To make a pool robot sink and stay upright, four identical weights of at least 130 g each lie stacked on the floor of its sealed, dry drum, under clamping feet 12 mm above that floor. From the drum's axis, the room is 61 mm in radius with a flat wall at y 54.5; a battery of 57 x 70 mm (x by y) stands in the middle, and four posts, 6.2 mm thick at the foot, rise at (±20, ±44). With four in each robot, 200,000 are needed a year, at the lowest cost per gram.

Cheap, dense and flat points to sheet steel, blanked and pierced in one stroke. Four in a 12 mm stack makes each 3 mm thick.

The plate is a ring: 58 mm in radius, cut off at y 52, with a 58.4 x 71.4 mm window for the battery. That leaves 0.7 mm round the pack and 2.5 to 3 mm to the drum. Net area is about 6,050 mm², so the mass is 6,050 x 3 x 0.00785 = 143 g, or 570 g for the stack.

The 6.8 mm holes slide over the posts, which keep the stack from turning. The narrowest bridge, between a hole and the straight edge, is 4.6 mm. That is well over the sheet's thickness, so it pierces without tearing.

The zinc is missing on the cut edges. In a dry, sealed drum that is acceptable. Tumbling takes off the burrs that could cut a lead or the battery's sleeve.

The model, in OpenSCAD:

```openscad
// Ballast plate. A ring round the pack; four of them make the robot sink wheels down, with 3 N to spare over the air that clings under it.

$fn = 192;

function pairs(places) = [for (p = places, side = [1, -1]) [p[0], side * p[1]]];

UNIT_FLAT = 58.5;
BALLAST_T = 3;
BALLAST_R = 58;
PACK = [57, 70, 38];
CRADLE_SCREWS = pairs([[20, 44], [-20, 44]]);

module rounded_rectangle(x, y, r) {
    offset(r = r)
        square([x - 2 * r, y - 2 * r], center = true);
}

module plate() {
    linear_extrude(height = BALLAST_T)
        difference() {
            circle(BALLAST_R);
            translate([-60, UNIT_FLAT - 6.5])
                square([120, 20]);
            for (p = CRADLE_SCREWS)
                translate(p)
                    circle(3.4);
            rounded_rectangle(PACK[0] + 1.4, PACK[1] + 1.4, 3);
        }
}

plate();
```
